Steel pins, 5 to 6 mm across, stand in nests on a 152 mm radius and are pushed round over a fixed floor. Design that floor. Radii and angles are from the dial's axis.

- It hangs under a ring by M4 screws and 10 mm sleeves on radius 206, at 22.5° and every 45° on. The nests run 0.8 mm above it.
- Gates 9 mm wide, at 0° and -45°, fill gaps in it; their tips reach in to radius 146.
- Beneath it go M4 screws: at radius 162, 15 mm either side of each gate's axis, and at radii 138 and 162 at 180° and 270°.
- Two M3 screws at radius 138, 5 mm either side of 202.5°. An M8 x 1 sensor at radius 136, 157.5°.
- Keep clear: inside radius 123, beyond 230, and beyond 169 at 90°, where an anvil backs the floor, and at 180° and 270°, where light barriers stand.

Two a year.

Pins rub on this floor all day, so it is stainless 304 sheet, 3 mm thick, which needs no coating that could wear through. Laser cutting gives the whole outline and the holes at this volume without tooling.

The running surface is a flat ring from radius 132 to 168, which leaves 1 mm at the anvil's block. Eight ears, 16 mm wide, reach out to the hanging screws. A small round boss widens the ring inward where the M8 x 1 sensor sits.

Each gate gap is 9.8 mm wide, 0.4 mm clear a side, and open outward so the gate can withdraw. A pin could catch on the far edge if the gate stood slightly low, so the gap's long edges are ground to ramps 0.5 mm deep at 15°. The other screws are tapped straight into the sheet, which leaves no nuts in the way. The cut edges are brushed by 0.2 mm.

The model, in FreeCAD:

```python
"""Track. Nothing but the two gates breaks the parts' path."""

import math
import FreeCAD as App
import Part
from FreeCAD import Vector

STOPS = 8
STEP = 360 / STOPS
HOME_R = 136
TRACK_IN = 132
TRACK_OUT = 168
TRACK_T = 3
EAR_R = 206
EAR_W = 16
EAR_ANGLES = [STEP / 2 + k * STEP for k in range(STOPS)]
HOME_ANGLE, POSITION_ANGLE, FORK_ANGLES = *EAR_ANGLES[3:5], (180, 270)  # nest 1 (inductive); dial in position, part present and nest empty (light barriers)
BARRIER_SCREWS = [(138, -5), (138, 5)]
FORK_SCREWS = [(138, 0), (162, 0)]
GATE_ANGLES = (0, -STEP)  # good, reject
GATE_W = 9
GATE_TIP = 146
GATE_PLAY = 0.4
RAMP_H, RAMP_ANGLE = 0.5, 15  # on the edges of gate and track that the parts cross
SEAT_SCREWS = [(162, s * 15) for s in (-1, 1)]
CLEARANCE = {3: 3.4, 4: 4.5, 5: 5.5, 6: 6.6, 8: 9}
BRUSHED = 0.2


def polar(r, angle):
    return Vector(r * math.cos(math.radians(angle)), r * math.sin(math.radians(angle)), 0)


def circle_of(r, angles):
    return [polar(r, a) for a in angles]


def drill(shape, places, d, depth):
    return shape.cut([Part.makeCylinder(d / 2, depth, p) for p in places])


def points_of(angles, points):
    return [App.Rotation(Vector(0, 0, 1), a).multVec(Vector(x, y, 0)) for a in angles for x, y in points]


def gate_points(points):
    return points_of(GATE_ANGLES, points)


RAMP_L, GATE_SLOT = RAMP_H / math.tan(math.radians(RAMP_ANGLE)), GATE_W + 2 * GATE_PLAY
HOME_AT = polar(HOME_R, HOME_ANGLE)
BARRIER_HOLES = points_of([POSITION_ANGLE], BARRIER_SCREWS)
TRACK_THREADS = gate_points(SEAT_SCREWS) + points_of(FORK_ANGLES, FORK_SCREWS)

# outer edge: the ears, joined by arcs of the ring
ear_half = EAR_W / 2
root = math.sqrt(TRACK_OUT**2 - ear_half**2)
edges = []
for angle in EAR_ANGLES:
    a, b, tip, c, d = points_of([angle], [(root, -ear_half), (EAR_R, -ear_half), (EAR_R + ear_half, 0), (EAR_R, ear_half), (root, ear_half)])
    following = points_of([angle + STEP], [(root, -ear_half)])[0]
    edges += [
        Part.LineSegment(a, b).toShape(),
        Part.Arc(b, tip, c).toShape(),
        Part.LineSegment(c, d).toShape(),
        Part.Arc(d, polar(TRACK_OUT, angle + STEP / 2), following).toShape(),
    ]
outer = Part.Face(Part.Wire(edges)).extrude(Vector(0, 0, TRACK_T))

# inner edge: a circle with the boss of the home sensor standing into it
x = (TRACK_IN**2 + HOME_R**2 - ear_half**2) / (2 * HOME_R)
y = math.sqrt(TRACK_IN**2 - x**2)
a, far, b, near = points_of([HOME_ANGLE], [(x, y), (-TRACK_IN, 0), (x, -y), (HOME_R - ear_half, 0)])
bore = Part.Wire([Part.Arc(a, far, b).toShape(), Part.Arc(b, near, a).toShape()])
track = outer.cut(Part.Face(bore).extrude(Vector(0, 0, TRACK_T)))

track = track.makeChamfer(BRUSHED, [e for e in track.Edges if e.BoundBox.ZLength < TRACK_T / 2])

half, start = GATE_SLOT / 2, GATE_TIP - GATE_PLAY
slot = [(half, 0), (half, TRACK_T - RAMP_H), (half + RAMP_L, TRACK_T)]
slot += [(-y, z) for y, z in slot[::-1]]
profile = Part.Face(Part.makePolygon([Vector(start, y, z) for y, z in slot + slot[:1]]))
gate_slot = profile.extrude(Vector(TRACK_OUT - TRACK_IN, 0, 0))
for angle in GATE_ANGLES:
    track = track.cut(gate_slot.rotated(Vector(0, 0, 0), Vector(0, 0, 1), angle))

track = drill(track, circle_of(EAR_R, EAR_ANGLES), CLEARANCE[4], TRACK_T)
track = drill(track, TRACK_THREADS, 4, TRACK_T)
track = drill(track, BARRIER_HOLES, 3, TRACK_T)
track = drill(track, [HOME_AT], 8, TRACK_T)  # M8 x 1

result = track
Part.show(result)
```
